The welded 304 frame of a vacuum lifter is its vacuum reservoir. Everything that measures or vents the vacuum connects at one point on the side of the post, and this part is that connection.

Datum: centre of a 12 mm hole in the post's flat side, whose wall is 2 mm.
- Outward: a vent valve with G1/8 thread, 6 mm long, 17 mm across flats and 6 mm bore.
- Toward the operator: an M5 fitting for gauge and vacuum switch.
- Upward: an M5 fitting for blow-off air. Both M5 threads are 4 mm long.
- A sheet-metal tray is later lowered past it through a slot 21 mm wide that ends 25 mm from the post.
- Airtight at -75 kPa, joined to the frame for good.
- Workshop air, some damp; 150 a year.

Three threads at right angles want flat faces, so I start from 19.05 mm square 304 bar. At 24 mm long it passes the tray's slot with 1 mm to spare.

The lathe turns an 11.9 mm spigot, 2 mm long, which centres the bush in the post's hole for welding. An 8.8 mm hole runs right through and is tapped G1/8 for 8 mm at the outer end, wider than the vent valve's own bore.

The two M5 holes meet it 11 mm from the post. There they are clear of the vent valve's thread, which reaches in only 6 mm, and away from the weld. All three threads can be cut on the loose piece, where they are easy to reach, instead of on the finished frame.

The model, in CadQuery:

```python
"""Port bush. Tapped before welding, well away from its seam: the vent valve in its end, gauge and switch in front, blow-off on top.
The origin is the hole's centre on the post's outer face; z points outward, y up and -x toward the operator."""

import cadquery as cq

M5_D, M5_DRILL = 5, 4.2
G18_D, G18_DRILL = 9.728, 8.8
TUBE_WALL = 2
PORT_BUSH_W = 19.05
PORT_BUSH_LENGTH = 24
PORT_BUSH_TAPS = 11
PORT_BUSH_SPIGOT = 11.9

bush = (
    cq.Workplane("XY")
    .box(PORT_BUSH_W, PORT_BUSH_W, PORT_BUSH_LENGTH, centered=(True, True, False))
    .faces("<Z").workplane(origin=(0, 0, 0))
    .circle(PORT_BUSH_SPIGOT / 2).extrude(TUBE_WALL)
    .faces("<Z").edges().chamfer(0.4)
    .faces(">Z").workplane(origin=(0, 0, 0))
    .cboreHole(G18_DRILL, G18_D, 8)
)

for side in ("<X", ">Y"):
    bush = (
        bush.faces(side).workplane(origin=(0, 0, PORT_BUSH_TAPS))
        .cboreHole(M5_DRILL, M5_D, 7, PORT_BUSH_W / 2)
    )

result = bush
```
